- Holds a safety scanner upside down outside the left front corner of a driverless truck, and covers it.
- Datum: the scanner's axis at its mounting face, 155 mm above the floor; x rearward, y outward, z up.
- Scanner: 230 g, 48 mm square, turned 45°, three M4 screws at (-10, 10), (-13, -13) and (13, 13).
- Body skin: side at y 2; corner radius 70 about (60, -68); front from x -10 at y -68 to x -21 at y -273. From z -90 to -5 it is open round the corner, from y -91 on the front to x 67 on the side; the scanner's case reaches 3 mm into this opening.
- A slot in the side lets the scanner look back, x 67 to 268. Its upper edge falls from z -13 to -33 at x 87, then to -45. Keep above it. Behind it a lower slit, z -75 to -57, carries the view on to x 296; keep above that too.
- A rib, 3 mm thick and 12 mm deep, is welded under the roof at y -48, x -56 to -8.
- Nothing may pass the bumper's outer line, radius 146 about (36, -49). The bumper's top is at z -90.
- Indoors, knocked by pallets and feet; 400 a year.

Hanging the scanner from a roof keeps its case above the scanning plane and puts steel between it and whatever drops on it. One strip of 3 mm S235, laser-cut and bent, does this and is welded to the skin along its inner edge.

Over the scanner the strip is flat and reaches y 42, past the turned case on every outer side. Towards the truck's middle it tapers away along the front. Behind the scanner it narrows to 14 mm, bends down at 45° and follows the slot's upper edge about 3 to 5 mm above it, so the view to the rear stays open. It ends in a short turned-down lip just behind the slot, 0.5 mm above the slit.

The outer corners are rounded and lie inside the bumper's line, so the bumper meets an upright obstacle first. It lies 90 mm lower, though: a raised pallet or other overhang passes over it and strikes the roof. Three 4.5 mm clearance holes take the scanner's screws.

CAD program (CadQuery, mm):

```python
"""Left scanner roof, in the truck's axes: the brief's datum is at (110, 398, 155)."""

import math
import cadquery as cq

BODY_Y, BACK_X = 400, 427
FRONT_X = 87
ARCH_R = 4000
ARCH_ANGLE = 4
CORNER_R = 70
SCANNER_X = 110
SCANNER_Y = 398
ROOF_Z = 155
SCANNER_POSTS = [(-14, 0), (0, -18), (0, 18)]
CLEARANCE = {4: 4.5}  # ISO 273, medium


def outline(workplane, *corners):
    """A closed wire through corners (u, v); a third number rounds that corner (not the first)."""
    points = [cq.Vector(*c[:2]) for c in corners]
    wire = workplane.moveTo(*corners[0][:2])
    for k in range(1, len(corners)):
        p = points[k]
        if len(corners[k]) > 2:
            a, b = (points[k - 1] - p).normalized(), (points[(k + 1) % len(points)] - p).normalized()
            half = a.getAngle(b) / 2
            reach, bulge = corners[k][2] / math.tan(half), corners[k][2] * (1 / math.sin(half) - 1)
            start, middle, end = p + a * reach, p + (a + b).normalized() * bulge, p + b * reach
            wire = wire.lineTo(start.x, start.y).threePointArc((middle.x, middle.y), (end.x, end.y))
        else:
            wire = wire.lineTo(p.x, p.y)
    return wire.close()


def strip(path, t):
    """Corners of bent sheet seen edge on. It lies left of the path (right, if t is negative); the inside radius is its thickness."""
    points = [cq.Vector(*p) for p in path]
    ways = [(b - a).normalized() for a, b in zip(points, points[1:])]
    left = [cq.Vector(-w.y, w.x) for w in ways]
    first, last = points[0] + left[0] * t, points[-1] + left[-1] * t
    near, far = [path[0]], [(first.x, first.y)]
    for k in range(1, len(path) - 1):
        inside = abs(t)
        radii = (2 * inside, inside) if ways[k - 1].cross(ways[k]).z * t > 0 else (inside, 2 * inside)
        mitre = points[k] + (left[k - 1] + left[k]) * (t / (1 + left[k - 1].dot(left[k])))
        near.append((*path[k], radii[0]))
        far.append((mitre.x, mitre.y, radii[1]))
    return [*near, path[-1], (last.x, last.y), *reversed(far)]


top = ROOF_Z + 3

# the bent sheet
sheet = outline(
    cq.Workplane("XZ", origin=(0, 440, 0)),
    *strip([(45, top), (169, top), (199, 128), (380, 118), (390, 100)], -3),
).extrude(440 - 125)

# its outline in plan
blank = outline(
    cq.Workplane("XY", origin=(0, 0, 90)),
    (82, 125), (52, 350, 40), (52, 405, 20), (88, 440, 20), (135, 440, 10), (158, 414), (400, 414), (400, 380), (120, 125),
).extrude(top - 90)

# the body's arched front
slope = math.radians(ARCH_ANGLE)
nose = FRONT_X - ARCH_R * (1 / math.cos(slope) - 1)
corner = nose + BODY_Y * math.tan(slope)
body = outline(
    cq.Workplane("XY", origin=(0, 0, 90)),
    (BACK_X, -BODY_Y), (corner, -BODY_Y, CORNER_R), (nose, 0, ARCH_R), (corner, BODY_Y, CORNER_R), (BACK_X, BODY_Y),
).extrude(top - 90)

# clearance holes for the scanner screws
holes = (
    cq.Workplane("XY", origin=(SCANNER_X, SCANNER_Y, top))
    .transformed(rotate=(0, 0, -45))
    .pushPoints(SCANNER_POSTS)
    .circle(CLEARANCE[4] / 2)
    .extrude(-10)
)

result = sheet.intersect(blank).cut(body).cut(holes)
```
